- On a robot's winch, a slack rope can climb over the spool's rims and jam. This part keeps it in.
- Rope: 3 mm nylon. It leaves the spool's underside toward the front.
- Spool: 65.6 mm outside diameter, 50.8 mm long over its toothed rims; the rope lies in the middle 25.4 mm. It turns both ways.
- Support: a cross brace in front. Its top face is 6.35 mm above the spool's axis, with 4.6 mm square holes at 12.7 mm pitch in a line 50.8 mm ahead of the axis. The usable pair, 25.4 mm apart, is centred 2.5 mm to one side of the spool's middle.
- The driver wants to see how the rope lies.
- Load: only a loose rope's push. Indoors.
- Two a year.

The gap to the rims must be smaller than the rope. I curl the sleeve to a 34 mm inner radius, which leaves 1.2 mm over the 32.8 mm rims, so a 3 mm rope can't get through.

Clear polycarbonate shows the rope and doesn't shatter when knocked. At 0.8 mm it is cut flat by laser and bent hot over a form, and it flexes enough to slip over the spool.

The curl covers about 210 degrees, from the front over the top to 50 degrees below the rear. The underside stays open, where the rope leaves. Over those 150 degrees nothing covers the rims, and a slack loop that hangs down can still climb over one. So the sleeve keeps the rope in only at the front, top and rear, and the driver must stop paying out as soon as the rope goes slack.

A flat tab lies on the brace with two 4.4 mm holes, 25.4 mm apart. A small reverse bend leads from the tab into the curl.

The sleeve is 53 mm wide and centred on its screws. Since the spool sits 2.5 mm aside, 1.4 mm of one rim stays bare, but the rope's part is fully covered.

CAD program (CadQuery, mm):

```python
"""Spool sleeve. A tab on the cross brace that curls over the spool, whose axis is y."""

import math
import cadquery as cq

P = 12.7  # pitch of the hole grid
CLEAR = 4.4  # round hole that passes a screw, or lets a shaft turn
WINCH_X = 7 * P
BRACE_X = 3 * P
AXIS_Z = 3.5 * P
SLEEVE_T, SLEEVE_R, SLEEVE_W, SLEEVE_TAB, SLEEVE_KNEE, SLEEVE_END = 0.8, 34, 53, 10, 4, 50  # END: degrees below the rear


def polar(r, degrees, centre=(0, 0)):
    return centre[0] + r * math.cos(math.radians(degrees)), centre[1] + r * math.sin(math.radians(degrees))


SLEEVE_Z = 4 * P - AXIS_Z  # the tab's underside, above the winch's axis
SLEEVE_FLAT = 2  # straight between the knee and the curl


def sleeve_knee():
    """Centre of the knee between the sleeve's tab and its curl, and the angle that it turns."""
    reach = math.hypot(SLEEVE_R + SLEEVE_T + SLEEVE_KNEE, SLEEVE_FLAT)
    z = SLEEVE_Z + SLEEVE_T + SLEEVE_KNEE
    return (-math.sqrt(reach**2 - z**2), z), math.degrees(math.acos(z / reach) - math.asin(SLEEVE_FLAT / reach))


knee, turn = sleeve_knee()
start = BRACE_X - WINCH_X - SLEEVE_TAB
middle = (90 + turn - SLEEVE_END) / 2  # halfway round the curl
inner, outer = SLEEVE_R, SLEEVE_R + SLEEVE_T

part = (
    cq.Workplane("XZ")
    .moveTo(start, SLEEVE_Z)
    .lineTo(knee[0], SLEEVE_Z)
    .threePointArc(
        polar(SLEEVE_KNEE + SLEEVE_T, -90 + turn / 2, knee),
        polar(SLEEVE_KNEE + SLEEVE_T, -90 + turn, knee),
    )
    .lineTo(*polar(inner, 90 + turn))
    .threePointArc(polar(inner, middle), polar(inner, -SLEEVE_END))
    .lineTo(*polar(outer, -SLEEVE_END))
    .threePointArc(polar(outer, middle), polar(outer, 90 + turn))
    .lineTo(*polar(SLEEVE_KNEE, -90 + turn, knee))
    .threePointArc(polar(SLEEVE_KNEE, -90 + turn / 2, knee), (knee[0], SLEEVE_Z + SLEEVE_T))
    .lineTo(start, SLEEVE_Z + SLEEVE_T)
    .close()
    .extrude(SLEEVE_W / 2, both=True)
)
holes = (
    cq.Workplane("XY", origin=(BRACE_X - WINCH_X, 0, SLEEVE_Z))
    .pushPoints([(0, k * P) for k in (-1, 1)])
    .circle(CLEAR / 2)
    .extrude(SLEEVE_T)
)

result = part.cut(holes)
```
